Motor and encoder wires, a bundle up to 8.5 mm thick, must pass the hollow roll joint of a welding robot without touching what turns there. Measure x forward from the rear end of the joint's rotating liner, and heights from the roll axis. The liner is 136 mm long, and its bore widens from 47.4 mm at the rear to 50 at the front; a torch hose up to 25 mm across, carrying 200 A, shares it. At x = 189 begins a rotating hose guide, 55 mm across, and the wires must arrive outside it, in a cavity of at least 55 mm radius. The part is carried only at the rear, by a fixed bracket whose flat foot lies 22 mm above the axis from x = −22 to −9. Both ends take rubber sleeves with 8 mm of seat. The forearm accelerates hard all day. 1,500 a year.

A stainless tube, 12 mm across with a 0.8 mm wall, holds the bundle in a 10.4 mm bore. Its metal wall helps to screen the encoder wires from the welding current beside them, and it welds straight to the bracket.

It runs 16 mm above the roll axis, so its top touches the bracket's foot at 22 mm. In the liner it clears the bore by 1.7 mm at the narrow end, and leaves 23.7 + 10 = 33.7 mm below it for the hose.

From 6 mm before the liner's front end on, two opposite bends of 30 degrees lift it to 37.6 mm. Its underside is then at 31.6 mm, 4 mm outside the hose guide. Both bends have a 36 mm radius, three diameters, so one mandrel tool makes them. The ends are straight for the sleeves.

The free length is 214 mm. One newton at the tip bends it by 214³ / (3 × 193,000 × 444) = 0.04 mm, so it keeps its clearance.

The model, in build123d:

```python
"""Wire guide. Here x = 0 lies 116 mm behind the liner's rear end, and z = 0 on the roll axis."""

from build123d import *

WIRE_GUIDE, WIRE_GUIDE_START = (12, 0.8), (84, 16)  # a steel tube that stands still takes the motor and encoder wires through the liner, screened from the hose
WIRE_GUIDE_PATH = (162, 36, 30, 24, 18)  # straight, bend radius, bend angle, slant, straight


def wire_guide_line():
    (x, z), (first, radius, angle, slant, last) = WIRE_GUIDE_START, WIRE_GUIDE_PATH
    with BuildLine() as path:
        Line((x, z), (x + first, z))
        rise = JernArc((x + first, z), (1, 0), radius, angle)
        middle = PolarLine(rise @ 1, slant, angle)
        fall = JernArc(middle @ 1, middle % 1, radius, -angle)
        PolarLine(fall @ 1, last, 0)
    return Plane.XZ * path.wire()


line, (d, wall) = wire_guide_line(), WIRE_GUIDE
with BuildPart() as guide:
    with BuildSketch(Plane(line @ 0, z_dir=line % 0)):
        Circle(d / 2)
        Circle(d / 2 - wall, mode=Mode.SUBTRACT)
    sweep(path=line)

result = guide.part
```
